Keep a servo motor's front bearing from moving rearward in its housing, with the rotor turning close behind. Sizes in mm; z runs rearward from the motor's mounting face.

- Bearing: outer ring 47 diameter, rear face at z 16.3. Touch it only outside 40 diameter; the inner ring and shaft turn inside that.
- Housing face: z 16.1, so the ring stands 0.2 proud. Four M3 threads, 9 deep, at radius 27.5, every 90°.
- Rotor: turns from z 20 rearward, 69.4 across.
- A fixed winding surrounds the space at 70.6 diameter.
- Thrust: 147 N rearward on the outer ring, counted without help from the motor's preload springs.
- Splashes of oil and damp air are possible before assembly.
- 12,000 a year.

There are 3.7 mm between bearing and rotor, and screw heads have to fit in there too. A flat plate of 2.5 mm with countersunk screws ends at z 18.8 and leaves 1.2 mm of running room.

The plate is 68 mm across with a 41 mm bore, so it presses on the outer 3 mm of the ring and stays clear of everything that turns. Because the ring stands 0.2 mm proud, the screws pull the plate onto the bearing first and really clamp it. Each screw takes about 37 N of the thrust, little for M3.

S355 is stiff enough at this thickness. The blank and its 3.4 mm holes are stamped, the 90° countersinks are drilled to 6.72 mm, and zinc keeps off rust.

The part in CadQuery (millimetres):

```python
"""Bearing retainer. Clamps the front bearing's outer ring against its shoulder.

z = 0 is the face that meets the bearing, 16.3 behind the motor's mounting face, and z runs rearward.
"""

import math
import cadquery as cq


def polar(r, degrees):
    return r * math.cos(math.radians(degrees)), r * math.sin(math.radians(degrees))


RETAINER_D = 68
RETAINER_T = 2.5
RETAINER_SCREWS = [polar(27.5, 90 * k) for k in range(4)]
RETAINER_HEAD_D = 6.72
FRONT_RELIEF_D = 41
SCREW_HOLE = 3.4


retainer = (
    cq.Workplane("XY")
    .circle(RETAINER_D / 2)
    .circle(FRONT_RELIEF_D / 2)
    .extrude(RETAINER_T)
    .faces(">Z")
    .workplane(origin=(0, 0, RETAINER_T))
    .pushPoints(RETAINER_SCREWS)
    .cskHole(SCREW_HOLE, RETAINER_HEAD_D, 90)
)

result = retainer
```
